Three servos in each robot arm kit are held against a plate by this piece, so 1,500 are needed a year. From the servo's shaft axis, the case is 22.7 × 12.2 mm, centred at x = −5.5; its ears are 32 × 12 mm and 2.4 mm thick. The plate beyond the ears has M3 threads at (−5.5, ±9.8). The piece goes on over the far end of the case, past a flat lead 3.6 mm wide that leaves the case's front end at x = 5.85. On two of the servos this lead folds back over the case and must be guided behind the rear ear; its plug is 7.62 × 2.54 mm. The worst load is a tipping moment of 0.16 N m across the ears' width, with 1.6 N pushing the servo off its plate.

Across ears 12 mm wide, 0.16 N m puts 13 N on one edge, and the push adds 1.6 N. Two screws clamp with about 10 N each. At the worst load the screw nearer that edge sees about 12 N, so the collar flexes slightly further there.

The collar touches only the ears, so it works as a spring between them. In 3 mm cast acrylic, a fifth of a turn past touching gives roughly that force. At each screw hole 3.25 mm of width remains, and the stress from clamping alone is 10 N × 22.9 mm / 4 / 4.9 mm³ = 12 MPa. A full turn would bring it close to cracking, so the screws need a locking patch instead of more tightening.

Laser cutting gives every opening in one pass: a 22.9 × 12.4 mm window for the case, a notch at its front end for the lead, two 3.3 mm screw holes, and a slot of 3.4 × 8 mm behind the rear ear that passes the plug. The outline is 39.8 × 25.5 mm.

CAD program (CadQuery, mm):

```python
"""Servo collar. Bears on the servo's ears alone, and springs as its two screws draw it down."""

import cadquery as cq

T = 3.0  # cast acrylic
CLEAR = 3.3
SERVO_L = 22.7
SERVO_W = 12.2
SERVO_OFFSET = 5.5
SERVO_DEPTH = 19.4
LEAD_EXIT = (SERVO_L / 2 - SERVO_OFFSET, 0, 5.5 - SERVO_DEPTH)
SERVO_FIT = 0.2  # play of the case in its window
COLLAR_FRONT, COLLAR_BACK, COLLAR_W, COLLAR_PITCH, LEAD_SLOT = 15.3, 24.5, 25.5, 19.6, 20.5


def both_sides(*spots):
    return [(x, side * y) for x, y in spots for side in (-1, 1)]


COLLAR_SCREWS = both_sides((-SERVO_OFFSET, COLLAR_PITCH / 2))

result = (
    cq.Workplane("XY")
    .box(COLLAR_FRONT + COLLAR_BACK, COLLAR_W, T, centered=(True, True, False))
    .translate(((COLLAR_FRONT - COLLAR_BACK) / 2 - SERVO_OFFSET, 0, 0))
    .edges("|Z")
    .fillet(4)
    .faces(">Z")
    .workplane(origin=(0, 0, T))
    # For the case of an SG90 servo.
    .pushPoints([(-SERVO_OFFSET, 0)])
    .rect(SERVO_L + SERVO_FIT, SERVO_W + SERVO_FIT)
    .cutThruAll()
    .pushPoints(COLLAR_SCREWS)
    .hole(CLEAR)
    # Lets the servo's lead pass as a plate slides over the case
    .pushPoints([(LEAD_EXIT[0], 0)])
    .rect(3.2, 4.5)
    .cutThruAll()
    .pushPoints([(-SERVO_OFFSET - LEAD_SLOT, 0)])
    .rect(3.4, 8.0)  # passes the 3-pin plug, 7.62 wide
    .cutThruAll()
)
```
